- The top of a vacuum valve's body: the actuator bolts to it and lifts out through it for service.
- Datum: the upper joint face.
- Below: 304 shell, 65 mm outside and 61 mm bore, ending 15 mm under the datum; welded from inside.
- Above: 75 mm bonnet with a 48.4 mm spigot, 3.5 mm long, and an O-ring of 48 mm bore and 2.0 mm cord.
- Six 1/4-28 screws on a 63.5 mm circle, at 30° and every 60°, reach 8.9 mm below the datum.
- A 47.5 mm poppet must pass upwards without catching.
- The screws share 1,500 N from the actuator's air: 8.6 bar inside the cylinder's 48.2 mm seal, less the 11 mm stem.
- No thread may open into the vacuum.
- Bakes at 150 °C; 1,500 a year.

Everything here is round except the screw holes, so the flange is turned from 304 bar, then drilled and tapped.

The throat is 48.5 mm. That centres the bonnet's spigot with 0.1 mm of play and leaves 0.5 mm all round the poppet. A square edge below it would catch the rising poppet, so a funnel narrows from 60 mm to the throat over the lowest 7.5 mm.

A counterbore 54 mm across and 1.5 mm deep squeezes the 2.0 mm cord by 25% when the faces meet.

The six holes are blind. They are tapped 10.4 mm deep for 8.9 mm of screw, and the drill point stops about 1.4 mm above the underside. Each screw carries about 250 N.

A spigot 60.9 mm across and 1.5 mm long centres the flange in the shell, and the funnel leaves it a thin lip for the inside weld.

CAD program (build123d, mm):

```python
"""Body flange. Its tapped holes are blind, so that none opens into the vacuum.

z = 0 is the underside that rests on the shell; the upper joint face, the datum, is at z = 15.
"""

from math import cos, radians, sin
from build123d import *

EDGE = 0.3  # broken edges
PLAY = 0.1  # off each centring spigot
SHELL_BORE = 61
FLANGE_D, FLANGE_H = 75, 15
THROAT_D, GLAND_D, GLAND_H = 48.5, 54, 1.5  # the way in for the poppet, and the bonnet ring's gland
WELD_SPIGOT, FUNNEL_D, FUNNEL_H = 1.5, 60, 6  # a funnel from the weld lip to the throat leads the poppet out
BOLT_D, BOLT_PITCH, BOLT_L, BOLT_HEAD, BOLT_KEY = BOLT = 6.35, 0.907, 25.4, 9.5, 4.76
BOLT_R = 31.75
BOLT_ANGLES = range(30, 360, 60)
BOLT_CORE = 5.5
BOLT_TAPPED = 10.4
BOLT_DRILLED = 11.9
STANDING = (Align.CENTER, Align.CENTER, Align.MIN)
HANGING = (Align.CENTER, Align.CENTER, Align.MAX)


def half_section(*corners):
    """The half section of a round piece, from corners given as (diameter, z)."""
    with BuildSketch(Plane.XZ) as sketch:
        with BuildLine():
            Polyline([(d / 2, z) for d, z in corners], close=True)
        make_face()
    return sketch.sketch


def drilling(d, depth):
    """What a 118 degree drill takes out, down from z = 0."""
    with BuildPart(mode=Mode.PRIVATE) as hole:
        revolve(half_section((0, 0), (d, 0), (d, -depth), (0, -depth - 0.3 * d)), Axis.Z)
    return hole.part


def rims(part, d):
    """The round edges of one diameter, lowest first."""
    return part.edges().filter_by(GeomType.CIRCLE).filter_by(lambda e: abs(2 * e.radius - d) < 0.001).sort_by(Axis.Z)


def on_bolt_circle(angles, z=0):
    return [(BOLT_R * cos(radians(a)), BOLT_R * sin(radians(a)), z) for a in angles]


with BuildPart() as flange:
    Cylinder(FLANGE_D / 2, FLANGE_H, align=STANDING)
    chamfer(rims(flange, FLANGE_D), EDGE)
    Cylinder((SHELL_BORE - PLAY) / 2, WELD_SPIGOT, align=HANGING)
    with Locations((0, 0, FLANGE_H)):
        CounterBoreHole(THROAT_D / 2, GLAND_D / 2, GLAND_H)
    with Locations((0, 0, FUNNEL_H)):
        Cone(FUNNEL_D / 2, THROAT_D / 2, FUNNEL_H + WELD_SPIGOT, align=HANGING, mode=Mode.SUBTRACT)
    core = drilling(BOLT_CORE, BOLT_DRILLED)
    with Locations(on_bolt_circle(BOLT_ANGLES, FLANGE_H)):
        add(core, mode=Mode.SUBTRACT)
        Hole(BOLT_D / 2, BOLT_TAPPED)

result = flange.part
```
